Behind the forks stands a load backrest: a bow bent from flat steel, open at the bottom, with upright slats in its upper part. Your part closes that upper part from below and carries the slats' feet.

The bow's legs are 910 mm apart inside. The slats' feet stand 810 mm above the floor with the forks down, spread evenly over the width. Bow and slats are 50 mm deep in the truck's direction, with their fronts in one plane, and the load must meet no edge ahead of that plane.

In an emergency stop with the forks tilted back, the upper half of a 1.6 t load leans on the backrest with 1.8 kN. Take all of it at the middle of your part, pushing backwards. One per truck, 200 a year.

The push comes from the front, so the bar has to be deep in that direction. I take S235 flat, 50 x 8 mm, and lay it flat: 50 mm front to rear, 8 mm high.

Over 910 mm, 1.8 kN in the middle makes 410 N·m. The 50 mm depth takes that at 123 MPa, about half of S235's yield, without counting on the welded ends. Set upright, the same bar would see over 700 MPa and fold.

The 50 mm also equals the depth of bow and slats, so the front is one plane and the slats' feet have their full footing to be welded on. The top lies at 810 mm, where the slats begin. The bar is sawn square to 910 mm. It needs no holes, and both ends are welded to the legs.

The part in OpenSCAD (millimetres):

```openscad
// Backrest rail.

$fn = 96;

FRAME_Y = 455;
BACKREST_X = 418;
BACKREST_W = 50;
BACKREST_T = 8;
BACKREST_RAIL_Z = 810;

translate([BACKREST_X, -FRAME_Y, BACKREST_RAIL_Z - BACKREST_T])
    cube([BACKREST_W, 2 * FRAME_Y, BACKREST_T]);
```
